The load cell of a terminal pull tester is anchored to the base by this part, which takes 500 N in use and 1,500 N at a stall, 82 mm above the base and directed forward, toward the cell. In mm from the machine's rear (x) and the pull line (y), the cell's rear face stands at x = 74; it is 19 mm high, has a central M8 thread and must neither turn nor shift. Two M6 overload screws with 10 mm hexagon heads run 20 mm above and below the cell's axis; they must pass freely and bear on this part from behind once the pull exceeds 600 N. The base has M6 clearance holes at (34/48, ±12) and 5 mm dowels, 8 mm proud, at (34/68, 0), and neighbours leave x from 24 (from 32 above a height of 18 mm) and y = ±24; 300 are needed a year.

A post on a foot carries the pull down to the base. The foot points backward, so the bolts sit far behind the edge over which the pull tips it. At a stall, 1,500 × 82 = 123 N·m loads the rear bolts with 2,030 N together and the front ones with 1,350 N. The foot is stressed most where the post begins: 2,030 × 26 + 1,350 × 12 = 69 N·m on 40 × 12² / 6 = 960 mm³, or 72 MPa. S235 bears that. The piece is milled from flat bar and nickel plated.

The post is 16 mm thick. A groove 19.1 mm high and 2 mm deep keeps the cell from turning, and a close 8.4 mm hole centres its M8 bolt. The overload screws get 7.5 mm holes, so they touch nothing until their heads bear. The post rises 27 mm above the axis to seat the upper head fully.

One dowel fits a 5 mm hole, the other a slot along the pull line, which aims the bracket.

The part in build123d (millimetres):

```python
"""Cell bracket. x = 0 is its front face, 76 from the machine's rear; z = 0 is the base's top."""

from build123d import *

EDGE, MOUTH = 0.3, 0.5  # broken edges; lead-ins of seats and spigots
BASE_T = 8
DECK_H = 60
BLOCK_DOWEL = (5, 16)
BLOCK_DOWEL_DEEP = BLOCK_DOWEL[1] - BASE_T + 2
DOWEL_FLOAT = 1  # the front dowel stands in a slot so much longer than wide: it aims the bracket and leaves the pins' distance free
PULL_H = DECK_H + 22  # wire and load cell lie on this line
POST_T = 16
POST_OVER = 27
CELL_T = 19
CELL_GROOVE = 2
CELL_PLAY = 0.1
CELL_HOLE = 8.4  # ISO 273 fine: the M8 bolt centres the cell on the pull line
ANCHOR_L, ANCHOR_W, ANCHOR_FOOT_T, ANCHOR_FILLET = 50, 40, 12, 4
ANCHOR_BOLTS = [(x, y) for x in (-42, -28) for y in (-12, 12)]
ANCHOR_HOLE_X, ANCHOR_SLOT_X = POST_T / 2 - ANCHOR_L, -POST_T / 2  # two dowels aim the bracket along the pull line
STOP_SPAN = 40
STOP_HOLE = 7.5
DOWN = (Align.CENTER, Align.CENTER, Align.MAX)
WAYS = {"+x": (1, 0, 0), "-x": (-1, 0, 0), "+y": (0, 1, 0), "-y": (0, -1, 0), "+z": (0, 0, 1), "-z": (0, 0, -1)}


def facing(way, x=0, y=0, z=0):
    """A place whose own z points that way."""
    return Location(Plane((x, y, z), x_dir=(0, 1, 0) if way[1] == "x" else (1, 0, 0), z_dir=WAYS[way]))


def both(size):
    return -size / 2, size / 2


def outline(plane, points):
    """A polygon on a plane; a third number rounds that corner."""
    with BuildSketch(plane) as sketch:
        Polygon(*[p[:2] for p in points], align=None)
        for u, v, radius in (p for p in points if len(p) == 3):
            fillet(sketch.vertices().sort_by_distance((u, v, 0))[0], radius)
    return sketch.sketch


def bore(d, depth):
    Cylinder(d / 2, depth, align=DOWN, mode=Mode.SUBTRACT)


def drilled(d, depth):
    """A blind hole that ends in the drill's point."""
    bore(d, depth)
    with Locations((0, 0, -depth)):
        Cone(0, d / 2, 0.3 * d, align=DOWN, mode=Mode.SUBTRACT)


def seat(d, depth, lead_in=MOUTH):
    """A close bore with a chamfered mouth: H7, unless a bolt goes through it."""
    bore(d, depth)
    Cone(d / 2, d / 2 + lead_in, lead_in, align=DOWN, mode=Mode.SUBTRACT)


def pilot_drill(d):
    return round(d - 0.2, 1)


def reamed(d, depth):
    """A dowel hole, here right through the foot: the pilot drill goes 1 deeper than the reamer."""
    seat(d, depth, EDGE)
    drilled(pilot_drill(d), depth + 1)


top = PULL_H + POST_OVER
section = [(0, 0), (0, top), (-POST_T, top), (-POST_T, ANCHOR_FOOT_T, ANCHOR_FILLET), (-ANCHOR_L, ANCHOR_FOOT_T), (-ANCHOR_L, 0)]
with BuildPart() as bracket:
    extrude(outline(Plane.XZ, section), amount=ANCHOR_W / 2, both=True)
    with Locations(facing("+x", 0, 0, PULL_H)):
        Box(ANCHOR_W, CELL_T + CELL_PLAY, CELL_GROOVE, align=DOWN, mode=Mode.SUBTRACT)  # keeps the cell from turning
    with Locations(facing("-x", -POST_T, 0, PULL_H)):
        seat(CELL_HOLE, POST_T)
    with Locations(*[facing("+x", 0, 0, PULL_H + z) for z in both(STOP_SPAN)]):
        bore(STOP_HOLE, POST_T)
    with Locations(*[(x, y, ANCHOR_FOOT_T) for x, y in ANCHOR_BOLTS]):
        bore(6, ANCHOR_FOOT_T)  # M6
    with Locations(facing("-z", ANCHOR_HOLE_X, 0)):
        reamed(BLOCK_DOWEL[0], ANCHOR_FOOT_T + 1)
    with BuildSketch(), Locations((ANCHOR_SLOT_X, 0)):
        SlotCenterToCenter(DOWEL_FLOAT, BLOCK_DOWEL[0])
    extrude(amount=BLOCK_DOWEL_DEEP, mode=Mode.SUBTRACT)
    chamfer(bracket.edges(Select.LAST).group_by(Axis.Z)[0], EDGE)
    with Locations(facing("-z", ANCHOR_SLOT_X, 0)):
        drilled(pilot_drill(BLOCK_DOWEL[0]), BLOCK_DOWEL_DEEP + 1)

result = bracket.part
```
